The electronics of an outdoor drone reach up through an opening in the hub's top plate and need protection from sun, dust and drizzle.

- Datum: centre of the plate's upper face, nose toward −y.
- The opening is 165 mm square with its corners cut off by 30 mm.
- Four M3 threads in the plate: (±94, ±57).
- Electronics rise up to 32 mm over the central 80 mm square.
- Screw heads stand on the plate from x = ±109 and from y = ±103 outward; a cable opening begins at y = −96.
- One 5 mm cable leaves at the front, at plate level, and must not need threading through a hole.
- The user must see which way is forward.
- No load but handling. Low mass. 300 a year, over several years.

Sunlight points to ASA. A moulded shell gives thin, even walls, and a mould without slides keeps the tool simple enough for a few hundred a year.

The shell is an octagon 178 mm across, so its edge lands on the plate all round the opening. Walls are 1.2 mm with 1.5° of draft. They rise 23 mm to a sloping roof that ends in an 88 mm flat, 37 mm up, which leaves 35.8 mm inside over the electronics.

A rim 3 mm high stiffens the edge and carries four screw ears. The mould is cut larger by ASA's shrinkage, about 0.5% or 0.9 mm over the 188 mm between their holes. The holes are 3.6 mm for M3, which leaves 0.6 mm over that length for the scatter in it.

The cable notch is open at the bottom, so the cover drops over the cable and the mould forms it without a slide; its sides lean 3° for that. A shallow arrow in the front slope of the roof points to the nose.

The part in CadQuery (millimetres):

```python
"""Cover."""

from math import hypot, radians, tan
import cadquery as cq

COVER_W, COVER_CORNER, COVER_WALL, COVER_DRAFT = 178, 33, 1.2, 1.5
COVER_EAVES, COVER_H, COVER_FLAT, COVER_ROUND = 23, 37, 88, 3
RIM_OUT, RIM_H = 1.2, 3
COVER_SCREW, COVER_EAR, COVER_HOLE = (94, 57), 9, 3.6
NOTCH_W, NOTCH_H = 6.5, 7.5
ARROW_Y, ARROW_R = -71, 9


def octagon(width, corner):
    h, c = width / 2, width / 2 - corner
    points = [(h, -c), (h, c), (c, h), (-c, h), (-h, c), (-h, -c), (-c, -h), (c, -h)]
    return cq.Workplane("XY").polyline(points).close()


ROOF_SLOPE = (COVER_H - COVER_EAVES) / ((COVER_W - COVER_FLAT) / 2)


def cover_dome(inset=0.0):
    """Eight walls under a hipped roof; with an inset, the room inside them."""
    top = COVER_H - inset
    flat = COVER_FLAT - 2 * inset * (hypot(1, ROOF_SLOPE) - 1) / ROOF_SLOPE
    base = flat + 2 * top / ROOF_SLOPE
    roof = cq.Workplane("XY").rect(base, base).workplane(offset=top).rect(flat, flat).loft()
    walls = octagon(
        COVER_W - 2 * inset, COVER_CORNER - 2 * inset * (1 - tan(radians(22.5))) / 2
    ).extrude(COVER_H + 1, taper=COVER_DRAFT)
    return roof.intersect(walls).edges("not <Z").fillet(COVER_ROUND - inset)


def cover_skin():
    """The cover's outside: dome, rim with four ears, and the arrow that points to the nose."""
    ears = (
        cq.Workplane("XY")
        .pushPoints([(0, -COVER_SCREW[1]), (0, COVER_SCREW[1])])
        .slot2D(2 * COVER_SCREW[0] + COVER_EAR, COVER_EAR)
        .extrude(RIM_H)
    )
    rim = (
        octagon(COVER_W + 2 * RIM_OUT, COVER_CORNER + RIM_OUT / 2)
        .extrude(RIM_H)
        .union(ears)
        .edges("|Z")
        .filter(lambda e: 80 < abs(e.Center().x) < COVER_SCREW[0] - 1)
        .fillet(3)
        .edges("|Z")
        .edges("<Y or >Y")
        .fillet(COVER_ROUND + RIM_OUT)
    )
    skin = cover_dome().union(rim)
    rim_top = skin.faces("|Z").faces("<Z[1]").val()
    skin = skin.newObject(rim_top.innerWires()[0].Edges()).fillet(COVER_WALL / 2)

    roof = cq.Plane(
        origin=(0, ARROW_Y, COVER_H + (ARROW_Y + COVER_FLAT / 2) * ROOF_SLOPE),
        xDir=(0, -1, -ROOF_SLOPE),
        normal=(0, -ROOF_SLOPE, 1),
    )
    arrow = (
        cq.Workplane(roof)
        .polygon(3, 2 * ARROW_R)
        .workplane(offset=-0.25)
        .polygon(3, 2 * ARROW_R - 4 * 0.25 * tan(radians(30)))
        .loft()
    )
    return skin.cut(arrow)


def cover_notch():
    """The cable notch in the front wall; its sides lean 3 degrees."""
    low = (NOTCH_W + 0.4) / 2
    high = low - NOTCH_H * tan(radians(3))
    return (
        cq.Workplane("XZ")
        .workplane(offset=COVER_W / 2)
        .polyline([(-low, 0), (low, 0), (high, NOTCH_H), (-high, NOTCH_H)])
        .close()
        .extrude(2 * COVER_WALL, both=True)
        .edges("|Y and >Z")
        .fillet(3)
    )


# wide enough for the scatter in the moulding's shrinkage
holes = (
    cq.Workplane("XY")
    .rarray(2 * COVER_SCREW[0], 2 * COVER_SCREW[1], 2, 2)
    .circle(COVER_HOLE / 2)
    .extrude(RIM_H)
)

result = cover_skin().cut(cover_dome(COVER_WALL)).cut(cover_notch()).cut(holes)
```
